- The upper chest and shoulders of a reception robot, and the seat of its touch screen.
- Datum: centreline, shoulder axis (fore and aft), floor.
- Chest shell below: its edge is 1,118 high at the sides (197 out) and back (122 behind), dipping to 1,084 in front (213 ahead).
- Screen: glass 262 × 160, body behind it 230 × 146 × 7; 33° from level, lower edge 1,150 high and 182 ahead.
- Neck collar: 93.8 across, upright, 15 behind.
- Front: 7.6 mm lens at 1,130; seven microphones at 7 pitch, near 1,117.
- Back: 22 mm stop button at 1,170, panel up to 5 thick.
- Two bonded lugs inside the back: pegs 2.5 across, 0.8 long, 90 and 135 to each side, 1,133 high.
- Neck drive inside reaches 1,235, and its shaft passes on through the collar.
- Load: a leaning hand, 50 N.
- 120 a year; tooling must be cheap.

A skin nearly 400 mm wide at 120 a year doesn't pay for an injection mould, so I form 6 mm ABS over a plug. That settles the shape: every section is smaller than the one below it, up to the top at 1,260 mm, and the sheet lifts straight off. The skin has about twice the area of its footprint (0.27 m² over 0.125), so the sheet thins by about half, to 2.8 mm on average against the 3 drawn.

The screen lies on a flat 33° from level. The router cuts its opening straight down, 238 × 127 mm seen from above, which is 151 along the slope. The 146 mm body passes, and the glass keeps a land of 12 mm at the sides and 3 to 5 above and below.

The neck's hole is 94 mm, for the 93.8 collar. Lens, stop button and microphones get holes of 8, 22.5 and 1.6 mm. The lower edge follows the chest shell with a gap of 0.6.

Formed sheet has no bosses, so four blind seats, 3 mm across and 1 deep, locate the bonded lugs from inside and leave the paint whole. The drill's point reaches 1.9 deep and the sheet thins unevenly, so the wall there is measured on the first skin before drilling: it must be 2.5 or more.

The model, in CadQuery:

```python
"""Chest deck."""

import math
import cadquery as cq

X, Z = cq.Vector(1, 0, 0), cq.Vector(0, 0, 1)  # the robot faces -Y, and its left arm is at +X
NECK_Y = 15
CHEST_DECK = [
    (1060, -200, 200, -215, 125, 3.5, 3.2),
    (1084, -199, 199, -213, 124, 3.5, 3.2),
    (1106, -198, 198, -211, 123, 3.5, 3.2),
    (1124, -197, 197, -208, 122, 3.5, 3.2),
    (1150, -195, 195, -192, 119, 3.8, 3.2),
    (1195, -193, 193, -122, 112, 4.8, 3.2),
    (1232, -188, 188, -65, 99, 4.8, 3.2),
    (1250, -177, 177, -38, 85, 4.4, 3.2),
    (1258, -160, 160, -22, 72, 4, 3.2),
    (1260, -135, 135, -10, 56, 3.6, 3.2),
]
SHELL = 3
SEAM = 0.6
DECK_HOLE = 94
SCREEN, SCREEN_LEAN, SCREEN_FOOT = (262, 160), 33, (0, -182, 1150)
LCD = (230, 146, 7)
CHEST_CAMERA_Z, MICROPHONE_Z, MICROPHONE_PITCH = 1130, 1117, 7
STOP_BUTTON_Z = 1170
DECK_SIDE_X, DECK_SIDE_Z, SEAM_CORNER = 185, 1118, 5  # the deck's seam runs level over the shoulders, and round the back


def deck_seam(x):
    return DECK_SIDE_Z - 34 + 34 * (abs(x) / DECK_SIDE_X) ** 3.8


PEG_HOLE = 3
PEG_DEEP = 1
DRILL_POINT = 0.3  # of its diameter


def blend(rows):
    """A smooth run through the rows that never overshoots them: the row at any distance along it, and its length."""
    steps = [math.hypot(b[0] - a[0], max(abs(v - u) for u, v in zip(a[1:5], b[1:5]))) for a, b in zip(rows, rows[1:])]
    rates = [[(v - u) / h for u, v in zip(a, b)] for a, b, h in zip(rows, rows[1:], steps)]
    slopes = [rates[0], *([2 * p * q / (p + q) if p * q > 0 else 0 for p, q in zip(a, b)] for a, b in zip(rates, rates[1:])), rates[-1]]
    run = [sum(steps[:k]) for k in range(len(steps) + 1)]

    def row(s):
        k = min(max(sum(start <= s for start in run) - 1, 0), len(steps) - 1)
        t, h = (s - run[k]) / steps[k], steps[k]
        return [(1 + 2 * t) * (1 - t) ** 2 * a + t * (1 - t) ** 2 * h * p + t * t * (3 - 2 * t) * b + t * t * (t - 1) * h * q for a, b, p, q in zip(rows[k], rows[k + 1], slopes[k], slopes[k + 1])]

    return row, run[-1]


def on_row(row, turn):
    """The point of a row's outline at that angle."""
    z, x0, x1, y0, y1, front, back = row
    c, s = math.cos(turn), math.sin(turn)
    n, deep = (front, -y0) if s < 0 else (back, y1)
    r = (abs(c) ** n + abs(s) ** n) ** (-1 / n)
    return cq.Vector((x0 + x1) / 2 + (x1 - x0) / 2 * r * c, deep * r * s, z)


def height_on(rows, z):
    """How far along the rows that height lies."""
    row, length = blend(rows)
    low, high = 0, length
    for _ in range(30):
        low, high = ((low + high) / 2, high) if row((low + high) / 2)[0] < z else (low, (low + high) / 2)
    return low


def on_skin(row, s, turn):
    """A point of the surface, and the way out of it."""
    normal = (on_row(row(s), turn + 0.02) - on_row(row(s), turn - 0.02)).cross(on_row(row(s + 1), turn) - on_row(row(s - 1), turn))
    return on_row(row(s), turn), normal.normalized()


def deck_skin(wall=0, count=28, points=54, patches=6):
    """A smooth solid through the rows; with wall, the room inside it."""
    row, length = blend(CHEST_DECK)
    wires, part = [], points // patches
    for i in range(count):
        s = length * i / (count - 1)
        ring = [p - out * wall for p, out in (on_skin(row, s, 2 * math.pi * k / points + 1) for k in range(points))]
        if i in (0, count - 1):
            ring = [cq.Vector(p.x, p.y, row(s)[0] + (-wall if i else wall)) for p in ring]
        ways = [((ring[(k + 1) % points] - ring[k - 1]) * 8 - (ring[(k + 2) % points] - ring[k - 2])) * (1 / 12) for k in range(points)] * 2
        wires.append(cq.Wire.assembleEdges([
            cq.Edge.makeSpline((ring * 2)[k:k + part + 1], tangents=[ways[k], ways[k + part]], parameters=list(range(part + 1)), scale=False)
            for k in range(0, points, part)
        ]))
    return cq.Workplane(obj=cq.Solid.makeLoft(wires))


def on_torso(z, turn):
    """The plane that touches the torso at that height and angle; its z points out, and its x lies level."""
    point, out = on_skin(blend(CHEST_DECK)[0], height_on(CHEST_DECK, z), turn)
    return cq.Plane(point, Z.cross(out), out)


def turn_at(z, x, side):
    """The angle at which the torso has that x, in front (-1) or behind (1)."""
    row, low, high = blend(CHEST_DECK)[0](height_on(CHEST_DECK, z)), 0, math.pi
    for _ in range(30):
        low, high = ((low + high) / 2, high) if on_row(row, (low + high) / 2).x > x else (low, (low + high) / 2)
    return side * low


def in_front(x, z):
    return on_torso(z, turn_at(z, x, -1))


def behind(x, z):
    return on_torso(z, turn_at(z, x, 1))


STOP_SEAT = behind(0, STOP_BUTTON_Z)
LUG_PEGS = [behind(x, DECK_SIDE_Z + 15) for x in (90, 135)]
lean = math.radians(SCREEN_LEAN)
SCREEN_PLANE = cq.Plane(SCREEN_FOOT, X, cq.Vector(0, -math.sin(lean), math.cos(lean)))
SCREEN_PLANE.setOrigin2d(0, SCREEN[1] / 2)
SCREEN_OPENING, SCREEN_OPENING_Y = (LCD[0] + 8, 127, 4), SCREEN_PLANE.origin.y + 0.8  # seen from above
LENS_SEAT = in_front(0, CHEST_CAMERA_Z)
MICROPHONES = [in_front(k * MICROPHONE_PITCH, MICROPHONE_Z + 0.45 * k * k) for k in range(-3, 4)]
DECK_HOLES = [(8, LENS_SEAT), (22.5, STOP_SEAT), *((1.6, seat) for seat in MICROPHONES)]


def deck_body(wall=0):
    """The chest deck's shape, with the flat on which the screen lies."""
    above = cq.Workplane(SCREEN_PLANE).workplane(offset=-wall).rect(500, 400).extrude(60 + wall)
    return deck_skin(wall).cut(above)


def seam_front(level):
    """The deck's outline from the front, with the seam's corners rounded."""
    dip = cq.Edge.makeSpline([cq.Vector(x, 0, deck_seam(x) + SEAM) for x in range(-DECK_SIDE_X, DECK_SIDE_X + 1, 10)])
    first, last = dip.paramAt(0), dip.paramAt(1)

    # where a circle that touches the level seam from below also touches the dip
    low, high = dip.paramAt(0.9), last
    for _ in range(50):
        u = (low + high) / 2
        rise = SEAM_CORNER * (1 - dip.tangentAt(u, mode="parameter").x)
        low, high = (u, high) if dip.positionAt(u, mode="parameter").z + rise < level else (low, u)
    way = dip.tangentAt(low, mode="parameter")
    corner_x = dip.positionAt(low, mode="parameter").x + SEAM_CORNER * way.z

    dip = dip.trim(first + last - low, low)
    right, left = cq.Vector(corner_x, 0, level), cq.Vector(-corner_x, 0, level)
    around = [right, cq.Vector(250, 0, level), cq.Vector(250, 0, 1300), cq.Vector(-250, 0, 1300), cq.Vector(-250, 0, level), left]
    return cq.Wire.assembleEdges([
        dip,
        cq.Edge.makeTangentArc(dip.endPoint(), way, right),
        *(cq.Edge.makeLine(a, b) for a, b in zip(around, around[1:])),
        cq.Edge.makeTangentArc(left, X, dip.startPoint()),
    ])


level = DECK_SIDE_Z + SEAM
deck = cq.Workplane("XZ").add(seam_front(level)).toPending().extrude(300)
deck = deck.union(cq.Workplane("XY", origin=(0, 0, level)).box(500, 300, 1300 - level, centered=(True, False, False)))
deck = deck.intersect(deck_body()).cut(deck_body(SHELL))

width, height, radius = SCREEN_OPENING
deck = deck.cut(
    cq.Workplane("XY", origin=(0, SCREEN_OPENING_Y, 1140))
    .rect(width, height)
    .extrude(130)
    .edges("|Z")
    .fillet(radius)
)
deck = deck.cut(cq.Workplane("XY", origin=(0, NECK_Y, 1230)).circle(DECK_HOLE / 2).extrude(40))

for d, seat in DECK_HOLES:
    deck = deck.cut(cq.Workplane(seat).workplane(offset=-SHELL - 2).circle(d / 2).extrude(SHELL + 4))

# the pegs' blind seats in the inside of the shell
r, floor = PEG_HOLE / 2, PEG_DEEP - SHELL
peg = (
    cq.Workplane("XZ")
    .polyline([(0, -SHELL - 1), (r, -SHELL - 1), (r, floor), (0, floor + DRILL_POINT * PEG_HOLE)])
    .close()
    .revolve(360, (0, 0), (0, 1))
)
for seat in LUG_PEGS:
    peg_seat = cq.Workplane(obj=peg.val().moved(seat.location))
    deck = deck.cut(peg_seat).cut(peg_seat.mirror("YZ"))

result = deck
```
